- Main side wall of a grapple frame; it ties the pivots of two shells together and carries them from a top plate.
- Datum: midpoint between the pivots, on the frame's middle plane.
- Pivots: 310 mm to each side, in tube bosses 101.6 mm across with a 13.3 mm wall. Each boss spans 144.5 to 233 mm from the middle plane.
- The shells' lugs leave free only the space from 141.5 to 237 mm at the pivots.
- The top plate rests on the wall at 206.6 mm up and is 504 mm wide in the middle.
- The belly plate's upper face is 60 mm down over the middle 214 mm, then falls at 35 degrees to 119 mm down.
- Stop pads 12.7 mm thick face outward, 300 mm out and 106 mm up.
- Shoulder plates 15.9 mm thick are welded onto the wall's upper corners. Their undersides fall outward at 55 degrees from a line 238 mm out and 222 mm up.
- Hand access to hoses is needed around 139 mm up, under a 246 x 148 mm cover.
- Load: up to 450 kN outward at each pivot.
- 300 a year.

The wall has to be 252 mm out under the top plate, yet inside 237 mm at the pivots. A flat plate would run into the shells' lugs, so I crease it 12 degrees on the brake, 130 mm either side of the middle, with an inner radius of three thicknesses.

It is 25.4 mm S355, cut by plasma. The opening is a 170 x 76 mm slot with round ends and four M8 threads for the cover. Beside it, 450 kN gives about 180 MPa at the lower edge, from pull and bending in the plate's own plane. The pivots lie further in than the wall, and the top and belly plates must take the sideways bending that this causes.

Each boss passes through the wing aslant, so its hole is 7.7 mm longer than it is high. At least 10 mm of plate stays round it. The boss's own wall shares the pull: about 147 MPa through the pivot.

The lower edge follows the belly plate. A 16 mm radius leads from the round over each boss into the edge that carries the stop pad, so there is no sharp corner in the pull.

The edge that carries the stop pad is bevelled 12 degrees. Cut square to the wing, it would touch the pad's back only at the outer face, and a gap would open to 5.3 mm at the inner face. So at the inner face the edge runs 5.4 mm further out along the wing than a square cut, and the pad lies flat on it, 287.3 mm out. The bevel runs out in the 16 mm radius below the pad.

The sloping edge under each shoulder plate is bevelled for the same reason: a square cut would touch the plate only at the outer face, and the gap at the inner face would be 4.3 mm. This edge too runs 5.4 mm further out along the wing at the inner face, and its bevel of 9.8 degrees lies flat against the plate.

The part in CadQuery (millimetres):

```python
"""Frame side. x runs toward the pivots, y up and z outward; the origin is level with the pivots, on the inner face of the wall's flat middle, 226.6 mm out from the frame's middle plane."""

import math
import cadquery as cq

T13 = 12.7
T25 = 25.4
WELD_GAP = 0.1  # round a piece that is welded into a cut hole
SMALL_SCREW = 8
PIVOT_X = 310
FRAME_TOP = 232
TOP_HALF = 238
CREASE_X, CREASE_ANGLE, CREASE_R = 130, 12, 3 * T25
SHOULDER_Z = 222
SHOULDER_SLOPE = 55
PAD_X = 300
PAD_Z = 106
PAD_H = 40
NECK_R = 16  # leads from the round over each boss into the wing's edge, at the foot of the pad
BEVEL_SPARE = 1  # the wing is first drawn so far beyond its bevelled edges
PIVOT_ROUND = 65
PIVOT_CHIN = (12, -34, 36)
BOSS_D = 101.6
ARCH_X = 107
ARCH_Z = -60
FOOT_Z = -119
FOOT_X = 257
BELLY_SLOPE = 35
BELLY_R = 3 * T13
COVER_Z = 139
COVER_SCREWS = ((-107, 0), (107, 0), (0, -57), (0, 57))
WINDOW_SIZE = (170, 76)


def turn(point, angle):
    c, s = math.cos(math.radians(angle)), math.sin(math.radians(angle))
    return point[0] * c - point[1] * s, point[0] * s + point[1] * c


def step(origin, angle, along, across=0):
    x, y = turn((along, across), angle)
    return origin[0] + x, origin[1] + y


def bearing_of(a, b):
    return math.degrees(math.atan2(b[1] - a[1], b[0] - a[0]))


def belt(plane, *rounds):
    """The outline, on a plane, of a belt laid anticlockwise round circles (x, y, r): r < 0 is a hollow, and no r a sharp corner."""
    rounds = [(*c, 0)[:3] for c in rounds]
    following = rounds[1:] + rounds[:1]
    normals = [bearing_of(a, b) - math.degrees(math.acos((a[2] - b[2]) / math.dist(a[:2], b[:2]))) for a, b in zip(rounds, following)]
    path = cq.Workplane(plane).moveTo(*step(rounds[0], normals[-1], rounds[0][2]))
    for a, b, before, after in zip(rounds, following, normals[-1:] + normals, normals):
        if a[2]:
            sweep = (after - before) % 360 - 360 * (a[2] < 0)
            path = path.threePointArc(step(a, before + sweep / 2, a[2]), step(a, before + sweep, a[2]))
        path = path.lineTo(*step(b, after, b[2]))
    return path.close()


FRAME_CEILING = FRAME_TOP - T25
FOOT_CORNER = ARCH_X + (ARCH_Z - FOOT_Z) / math.tan(math.radians(BELLY_SLOPE))
PAD_SEAT = PAD_X - T13  # the back of the stop pad
SEAT_TOP = SHOULDER_Z - (PAD_SEAT - TOP_HALF) * math.tan(math.radians(SHOULDER_SLOPE))  # where the pad's edge meets the shoulder plate's


def along_wing(x, depth):
    """How far along a wing of the frame side the station x lies, at a depth from its inner face."""
    angle = math.radians(CREASE_ANGLE)
    return (x - CREASE_X - (CREASE_R + depth) * math.sin(angle)) / math.cos(angle)


def belly_top(x):
    return ARCH_Z - (x - ARCH_X) * math.tan(math.radians(BELLY_SLOPE))


def shoulder_x(z):
    return TOP_HALF + (SHOULDER_Z - z) / math.tan(math.radians(SHOULDER_SLOPE))


def crease_foot(angle):
    return belly_top(CREASE_X + CREASE_R * math.sin(math.radians(angle)))


def across(angle):
    return cq.Location((CREASE_X, 0, -CREASE_R)) * cq.Location((0, 0, 0), (0, 1, 0), angle) * cq.Location((0, 0, CREASE_R))


def frame_middle():
    return (
        cq.Workplane("XY")
        .polyline([(-CREASE_X, crease_foot(0)), (-ARCH_X, ARCH_Z), (ARCH_X, ARCH_Z), (CREASE_X, crease_foot(0)), (CREASE_X, FRAME_CEILING), (-CREASE_X, FRAME_CEILING)])
        .close()
        .extrude(T25)
        .edges("|Z")
        .edges(">>Y[1]")
        .fillet(BELLY_R + T13)
    )


def frame_wing():
    pivot, edge = along_wing(PIVOT_X, T25 / 2), along_wing(PAD_SEAT, 0) + BEVEL_SPARE
    skew = T25 * math.tan(math.radians(CREASE_ANGLE)) + BOSS_D * (1 / math.cos(math.radians(CREASE_ANGLE)) - 1)
    knee = BELLY_R + 3
    boss_hole = BOSS_D + 2 * WELD_GAP
    return (
        belt(cq.Plane(across(CREASE_ANGLE)),
             (0, crease_foot(CREASE_ANGLE)), (along_wing(FOOT_CORNER, 0) + knee * math.tan(math.radians(BELLY_SLOPE / 2)), FOOT_Z + knee, knee), (along_wing(FOOT_X, T25), FOOT_Z),
             (pivot + PIVOT_CHIN[0], *PIVOT_CHIN[1:]), (pivot, 0, PIVOT_ROUND), (edge + NECK_R, PAD_Z - PAD_H / 2, -NECK_R),
             (edge, SEAT_TOP),
             (along_wing(shoulder_x(FRAME_CEILING), 0) + BEVEL_SPARE, FRAME_CEILING), (0, FRAME_CEILING))
        .pushPoints([(pivot, 0)])
        .slot2D(skew + boss_hole, boss_hole)  # the boss passes the wing aslant
        .extrude(T25)
    )


def edge_bevels():
    """What is cut off the wing's edge, along z, so that the stop pad and the shoulder plate lie flat on it. Its round end makes the neck."""
    return belt("XY", (PAD_SEAT + NECK_R, PAD_Z - PAD_H / 2, NECK_R), (PAD_SEAT + 2 * NECK_R, SHOULDER_Z), (TOP_HALF, SHOULDER_Z), (PAD_SEAT, SEAT_TOP)).extrude(2 * T25, both=True)


crease = [
    cq.Wire.makePolygon([(0, crease_foot(a), 0), (0, FRAME_CEILING, 0), (0, FRAME_CEILING, T25), (0, crease_foot(a), T25)], close=True).moved(across(a))
    for a in (0, CREASE_ANGLE / 2, CREASE_ANGLE)
]
wing = cq.Workplane(obj=cq.Solid.makeLoft(crease)).union(frame_wing()).cut(edge_bevels())
side = (
    frame_middle()
    .union(wing)
    .union(wing.mirror("YZ"))
    .pushPoints([(0, COVER_Z)])
    .slot2D(*WINDOW_SIZE)
    .pushPoints([(x, COVER_Z + y) for x, y in COVER_SCREWS])
    .circle(SMALL_SCREW / 2)
    .cutBlind(T25)
)

result = side
```
